- Carries the tilt motor of a camera gimbal from the roll motor's hub, and hides the lead between them.
- Datum: roll axis; z = 0 on the hub's face.
- The arm slides 35 mm across the hub and is clamped on its flanks. Two studs, 3.6 thick and 1.9 high, stand 23 apart along the slide. The lead leaves the hub on the axis.
- Tilt axis: square to the roll axis, at z = 171.5. The tilt motor's rim stands 72 to 107 from the roll axis.
- Its socket takes the arm's end 27.4 below the tilt axis, the arm's middle 7.2 outside the rim. Four M2.5 screws, 31.5 and 43 below the axis, ±7.5. The lead passes to the motor through the socket's outer wall, 30.2 below the axis.
- Clamp and socket fit one outline: 9.4 high; 25 wide at the base, 28 from 1.5 to 3.8 up, 18.4 on top.
- Lead's plug: 7.8 × 1.6.
- Moment 11 N m. The shop bends no tighter than four thicknesses.
- 12,000 a year. Users note settings.

Clamp and socket want the same outline, so the arm is one hollow 6063 profile, extruded, bent in temper T4, aged to T6 and milled. The bends stretch its outer face by about 11%; in T6 the alloy may crack from 8%. The cable way is 10.4 × 5.4 mm and passes the plug.

The arm must turn 90 degrees. I split this into 56 and 34 degrees with a slanting leg between, which cuts the corner and saves 21 mm of centreline before rounding. Both bends have a 38 mm radius; four thicknesses are 37.6 mm.

A slot under the arm, 4 mm wide and 61.6 mm long, does two jobs. The studs take up 26.6 mm of it, so 35 mm of travel is left, and it stays open over the hub's centre, so the lead enters at every setting. A notch at the other end lets the lead out to the motor.

The most loaded section is at the slot, beside the clamp. With the camera level, 11 N m twists it, and each solid side, about 7 × 9.4 mm, takes half: roughly 50 MPa of shear, half of what the alloy bears. The motor's screws are tapped into the solid sides beside the cable way. Marks every 2 mm along one edge show the setting.

The model, in FreeCAD:

```python
"""Roll arm. Origin: middle of its free end, 4.7 above the hub's face and 28 to 63 from the roll axis; it runs along -x and bends up to +z."""

import math
import FreeCAD as App
import Part
from FreeCAD import Vector

ROLL_SLOPE = 56  # first bend
ROLL_KNEE, ROLL_CRANK, ROLL_REACH = 112.5, 30, 179.5  # roll arm: free end to first knee, sideways crank, roll motor to tilt axis
ROLL_TRAVEL = (28, 63)
HUB_TOP = 8
STUD_X = 11.5
STUD_D = 3.6
SOCKET_FLOOR = 27.4
ARM_SUNK = 7.2
NECK_SCREWS = [(x, y) for x in (31.5, 43) for y in (-7.5, 7.5)]
ARM_T = 9.4
ARM_BEND_R = 38  # four thicknesses
ARM_SIDE = [(12.5, 0), (14, 1.5), (14, 3.8), (9.2, ARM_T)]  # half width, height
ARM_VOID = (10.4, 5.4, 1.5)  # cable way: width, height, corner
ARM_SLOT_W = 4
WIRE_NOTCH = 9
ARM_Z = HUB_TOP + ARM_T / 2
TICK_W, TICK_DEEP, TICK_PITCH, TICK_SHORT, TICK_LONG = 0.5, 0.22, 2, 1.6, 3
ROLL_SCALE = (6, 80)
DOWN, UP = Vector(0, 0, -1), Vector(0, 0, 1)


def slope(angle):
    return math.tan(math.radians(angle))


def rounded(points, r, closed=False):
    """A wire through the points, with its corners rounded."""
    n = len(points)
    stops = [] if closed else [points[0]]
    edges = []
    for i in range(n) if closed else range(1, n - 1):
        p = points[i]
        a = (points[i - 1] - p).normalize()
        b = (points[(i + 1) % n] - p).normalize()
        half = a.getAngle(b) / 2
        start, end = p + a * (r / math.tan(half)), p + b * (r / math.tan(half))
        middle = p + (a + b).normalize() * (r / math.sin(half) - r)
        if stops:
            edges.append(Part.makeLine(stops[-1], start))
        edges.append(Part.Arc(start, middle, end).toShape())
        stops += [start, end]
    edges.append(Part.makeLine(stops[-1], stops[0] if closed else points[-1]))
    return Part.Wire(edges)


def oblong(x0, x1, y0, y1):
    return [(x0, y0), (x1, y0), (x1, y1), (x0, y1)]


def both_sides(half):
    """A section from its half on the plus side."""
    return [*half, *[(-x, y) for x, y in reversed(half)]]


def pill(centre, length, width, height):
    """A round-ended slot or key."""
    x, r = (length - width) / 2, width / 2
    edges = [
        Part.makeLine(Vector(-x, -r, 0), Vector(x, -r, 0)),
        Part.Arc(Vector(x, -r, 0), Vector(x + r, 0, 0), Vector(x, r, 0)).toShape(),
        Part.makeLine(Vector(x, r, 0), Vector(-x, r, 0)),
        Part.Arc(Vector(-x, r, 0), Vector(-x - r, 0, 0), Vector(-x, -r, 0)).toShape(),
    ]
    return Part.Face(Part.Wire(edges)).extrude(UP * height).translated(centre)


def scale_marks(length):
    """Place and size of each mark of a scale; every fifth is long."""
    return [(s, TICK_SHORT if s % (5 * TICK_PITCH) else TICK_LONG) for s in range(0, length + 1, TICK_PITCH)]


def tick(size):
    """One engraved mark, its sides sloping at 45 degrees."""
    wires = []
    for d in (0, TICK_DEEP):
        points = [Vector(x, y, -d) for x, y in oblong(-TICK_W / 2 + d, TICK_W / 2 - d, d, size - d)]
        wires.append(Part.makePolygon(points + points[:1]))
    return Part.makeLoft(wires, True, True)


def ticks(origin, length):
    """Engraved marks along x, standing on a line through the origin given."""
    marks = {size: tick(size) for size in (TICK_SHORT, TICK_LONG)}
    return [marks[size].translated(origin + Vector(s, 0, 0)) for s, size in scale_marks(length)]


def arm_section():
    """Across an arm, about its middle."""
    points = [Vector(0, w, h - ARM_T / 2) for w, h in both_sides(ARM_SIDE)]
    return Part.makePolygon(points + points[:1])


ROLL_BENDS = (ROLL_SLOPE, 90 - ROLL_SLOPE)
CRANK_RISE = ROLL_CRANK * slope(ROLL_SLOPE)
ROLL_LEGS = (ROLL_KNEE, math.hypot(ROLL_CRANK, CRANK_RISE), ROLL_REACH - ARM_Z - CRANK_RISE - SOCKET_FLOOR)
TILT_ON_ARM = App.Placement(Vector(-ROLL_KNEE - ROLL_CRANK + ARM_SUNK, 0, ROLL_REACH - ARM_Z),
                            App.Rotation(Vector(0, 1, 0), 90))
SCALE_EDGE = ARM_SIDE[-1][0] - 0.5


def arm_holes(motor):
    holes = [Part.makeCylinder(2.5 / 2, ARM_T + 2, Vector(x, y, ARM_T / 2 - ARM_SUNK + 1), DOWN) for x, y in NECK_SCREWS]
    return [hole.transformed(motor.toMatrix()) for hole in holes]


def stop_slot(travel):
    """Centres of the slot in which the hub's two studs run, from the free end."""
    play = (ARM_SLOT_W - STUD_D) / 2
    return travel[0] - STUD_X + play, travel[1] + STUD_X - play


motor = TILT_ON_ARM
scale = ROLL_SCALE

corners, heading = [Vector(0, 0, 0)], 0
for leg, bend in zip(ROLL_LEGS, (*ROLL_BENDS, 0)):
    corners.append(corners[-1] + Vector(-math.cos(math.radians(heading)), 0, math.sin(math.radians(heading))) * leg)
    heading += bend
w, h, r = ARM_VOID
first, last = stop_slot(ROLL_TRAVEL)

path = rounded(corners, ARM_BEND_R)
void = rounded([Vector(0, y, z) for y, z in oblong(-w / 2, w / 2, -h / 2, h / 2)], r, closed=True)
arm = path.makePipeShell([arm_section()], True, False)
arm = arm.cut(path.makePipeShell([void], True, False)).removeSplitter()

arm = arm.cut(pill(Vector(-(first + last) / 2, 0, -ARM_T / 2), last - first + ARM_SLOT_W, ARM_SLOT_W, ARM_T / 2))
notch = pill(Vector(SOCKET_FLOOR, 0, -ARM_SUNK - ARM_T), 2 * WIRE_NOTCH + ARM_SLOT_W, ARM_SLOT_W, ARM_T)
arm = arm.cut(notch.transformed(motor.toMatrix()))  # lets the cable out
arm = arm.cut(arm_holes(motor))
arm = arm.cut(ticks(Vector(-scale[0] - scale[1], -SCALE_EDGE, ARM_T / 2), scale[1]))

result = arm
Part.show(result)
```
